Three motor leads, each 2 mm thick and 2.1 mm apart, lie side by side on the flat top of a quadcopter's arm. They need protection from grass, grit and a broken propeller blade. The arm is 12 to 14 mm wide. Measured from the motor's axis, the spinning motor reaches out to 17 mm and a clamp plate begins at about 109.5 mm, where the leads must climb over it. We need 3,000 a year, and owners will want to lift the piece off to change a motor.

The leads take up 6.2 by 2 mm, and a plain channel turned upside down covers them. Inside it is 8.6 mm wide and 3 mm high, enough for leads that do not lie quite straight. With 1 mm walls it measures 10.6 by 4 mm outside, so it stays within the narrowest part of the arm.

The section is the same all along, so I saw it from PVC profile. No mould is needed, another length costs only another cut, and PVC insulates if a lead is chafed.

The length is 77 mm. Set 26 mm from the motor's axis, the cover clears the spinning motor by 9 mm and ends at 103 mm. The leads then have about 6.5 mm in which to start their climb over the clamp plate.

The upper edges are bevelled by 0.6 mm, so that grass slides over them.

Double-sided tape holds the cover on the arm: a strip 1 mm wide under each wall, over the whole length. That makes 154 mm² of tape for a piece of less than 2 g. To change a motor, the owner peels the cover off, and sticks it back on with fresh tape.

The model, in FreeCAD:

```python
"""Rear wire cover. It stands on the arm at z = 0; x runs toward the motor, from the cover's end at the clamp plate, 103 mm from the motor's axis."""

import FreeCAD as App
import Part
from FreeCAD import Vector

COVER_W, COVER_H, COVER_WALL = 10.6, 4, 1
REAR_COVER = (26, 77)


def across(half):
    """A whole outline from its half at +x."""
    return [*half, *[(-x, y) for x, y in reversed(half)]]


WIRE_COVER = across([(COVER_W / 2 - COVER_WALL, COVER_H - COVER_WALL), (COVER_W / 2 - COVER_WALL, 0), (COVER_W / 2, 0),
                     (COVER_W / 2, COVER_H - 0.6), (COVER_W / 2 - 0.6, COVER_H)])
length = REAR_COVER[1]

points = [Vector(0, y, z) for y, z in WIRE_COVER]
cover = Part.Face(Part.makePolygon(points + points[:1])).extrude(Vector(length, 0, 0))

result = cover
Part.show(result)
```
